Ten a year are needed of the pedestal side plate that supports a robot forearm's idle side and holds its end stops. From the nod axis, x back and y up in mm: a floating 24 x 5 bearing sits on the axis. Two 6 mm pins on the forearm, 22 from the axis, front and back when level, reach 4.5 into the plate and travel 35 degrees each way before they meet polyurethane buffers. These are 7.5 wide and 5 thick, with 11 mm round heels 66 degrees from the pins' level position. Each pin hits with up to 470 N.

M3 countersunk wall screws sit at (12.2, -77.4), (32.1, -131.9), (51.9, -186.4), (77.5, -76.2), (49.9, -47.2), (87, -188), (87, -144) and (87, -100); 3 mm dowels at (15.7, -86.8) and (48.5, -177); M3 foot screws at y = -200, x = 24, 40, 62 and 78. A clip screw at (14, -35) must be reachable through the plate. Fingers must not reach the stops.

Blind pockets in the plate's outer face solve the finger problem, because the forearm's own side plate can cover them. The plate is 6 mm 6061, milled with that face up, and the pockets are 5 mm deep. That clears the pins by 0.5 mm and leaves a 1 mm floor.

Each pocket is a curved slot 9 mm wide, which gives a 7.5 mm buffer room to bulge. It ends in 11 mm rounds that key the buffers' heels, so a hit pushes on the metal and not on the glue alone. Between those rounds and the bearing seat at least 4.2 mm of metal remains.

The seat is 24.01 mm, a sliding fit, so that the bearing can float along the axis. Seat, pockets and dowel holes share one clamping.

The upper dowel has a round hole. The lower has a 3.5 mm slot that points at it and takes up errors in their distance. A 7 mm hole lets a driver through to the clip screw.

The model, in CadQuery:

```python
"""Far cheek."""

from math import cos, radians, sin, tan
import cadquery as cq

PITCH_OF = {1.6: 0.35, 2: 0.4, 2.5: 0.45, 3: 0.5, 4: 0.7, 5: 0.8}
CLEAR = {1.6: 1.8, 2: 2.2, 2.5: 2.9, 3: 3.4, 4: 4.5}
SUNK_HEAD = 2.24  # ISO 10642 head, in diameters
LEAD_IN = 0.3
SLIP = 0.02
SLIDE = 0.01  # play of the bearing's outer ring in its seat
PLATE = 6
DOWEL_D = 3
TAP_DEPTH = {2.5: 6, 3: 9, 4: 11}
PIVOT_BEARING = (15, 24, 5)  # 6802; it floats in the far cheek, so that the actuator alone locates the forearm
STOP_R = 22
STOP_POCKET = (9, 5)
BUFFER_HEEL = 11
BUFFER_TURN = 66
HEAD = 30
LEAN = 20
COLUMN_H = 200
FRONT_AT = (6, -69)
THROAT = -44
KNEE = -150
NAPE, BULGE, SLOPE_FROM, SLOPE_L = (HEAD, -22), (112, -108), 10, 74
HEEL = 90
TOE = 15
CHEEK = [(-HEAD, HEAD, 6), (-HEAD, -HEAD, 6), *[(FRONT_AT[0] + (FRONT_AT[1] - y) * tan(radians(LEAN)), y, r) for y, r in ((THROAT, 12), (KNEE, 25))],
         (TOE, -COLUMN_H, 0), (HEEL, -COLUMN_H, 0), (HEEL, -155, 20), (*BULGE, 50), (*NAPE, 12), (HEAD, HEAD, 6)]
FRONT_ROWS, SLOPE_ROWS, REAR_ROWS = (10, 68, 126), (12, 52), (12, 56, 100)
FOOT_SCREWS = (24, 40, 62, 78)
FRONT_DOWELS = (20, 116)  # they tie both cheeks to the front wall
DOWEL_SLOT = 3.5  # a cheek's upper dowel places it; the lower one only clocks it, in a slot this long that takes up the scatter of their distance
CLIP_AT, CLIP_ACCESS = (14, -35), 7  # screw of the loom's clip, and its access hole in the far cheek


def wall_points(corner, heading, rows):
    """Points in the middle of a pedestal wall whose outer face starts at a point of the cheek's outline and runs along it."""
    along = cq.Vector(*heading).normalized()
    return [(corner[0] + y * along.x - PLATE / 2 * along.y,
             corner[1] + y * along.y + PLATE / 2 * along.x) for y in rows]


SLOPE = (cq.Vector(*BULGE) - cq.Vector(*NAPE)).normalized()
SLOPE_END = cq.Vector(*NAPE) + SLOPE * (SLOPE_FROM + SLOPE_L)
FRONT = (FRONT_AT, (sin(radians(LEAN)), -cos(radians(LEAN))))
CHEEK_HOLES = [*wall_points(*FRONT, FRONT_ROWS),
               *wall_points((SLOPE_END.x, SLOPE_END.y), (-SLOPE.x, -SLOPE.y), SLOPE_ROWS),
               *wall_points((HEEL, -COLUMN_H), (0, 1), REAR_ROWS)]
CHEEK_DOWELS = wall_points(*FRONT, FRONT_DOWELS)
FOOT_TAPS = [(x, 0) for x in FOOT_SCREWS]


def core_depth(d, depth):
    return depth + 3 * PITCH_OF[d]


def rounded(corners, height):
    """A plate from corners (x, y, radius)."""
    plate = cq.Workplane("XY").polyline([c[:2] for c in corners]).close().extrude(height)
    for x, y, r in corners:
        if r:
            plate = plate.edges("|Z").edges(cq.NearestToPointSelector((x, y, height / 2))).fillet(r)
    return plate


def polar(r, angle):
    return r * cos(radians(angle)), r * sin(radians(angle))


def stop_pocket(middle):
    """An arc-shaped groove about the pivot, with a round heel at each end."""
    width, depth = STOP_POCKET
    inner, outer = STOP_R - width / 2, STOP_R + width / 2
    start, end = middle - BUFFER_TURN, middle + BUFFER_TURN
    groove = (
        cq.Workplane("XY", origin=(0, 0, PLATE))
        .moveTo(*polar(inner, start))
        .threePointArc(polar(inner, middle), polar(inner, end))
        .lineTo(*polar(outer, end))
        .threePointArc(polar(outer, middle), polar(outer, start))
        .close()
        .extrude(-depth)
    )
    heels = (
        cq.Workplane("XY", origin=(0, 0, PLATE))
        .pushPoints([polar(STOP_R, start), polar(STOP_R, end)])
        .circle(BUFFER_HEEL / 2)
        .extrude(-depth)
    )
    return groove.union(heels)


part = (
    rounded(CHEEK, PLATE)
    .faces(">Z").workplane(origin=(0, 0, PLATE))
    .pushPoints([(0, 0)])
    .cskHole(PIVOT_BEARING[1] + SLIDE, PIVOT_BEARING[1] + 2 * LEAD_IN, 90)
    .pushPoints([CLIP_AT]).hole(CLIP_ACCESS)
    .pushPoints(CHEEK_HOLES).cskHole(CLEAR[3], SUNK_HEAD * 3, 90)
    .pushPoints(CHEEK_DOWELS[:1]).hole(DOWEL_D + SLIP)
    # the lower dowel's slot points at the upper one
    .pushPoints(CHEEK_DOWELS[1:]).slot2D(DOWEL_SLOT, DOWEL_D + SLIP, LEAN - 90).cutBlind(-PLATE)
)
for middle in (0, 180):
    part = part.cut(stop_pocket(middle))

# blind threads, each with its tap drill's hole below it
result = (
    part.copyWorkplane(cq.Workplane("XZ", origin=(0, -COLUMN_H, PLATE / 2)))
    .pushPoints(FOOT_TAPS).hole(3, TAP_DEPTH[3])
    .pushPoints(FOOT_TAPS).hole(3 - PITCH_OF[3], core_depth(3, TAP_DEPTH[3]))
)
```
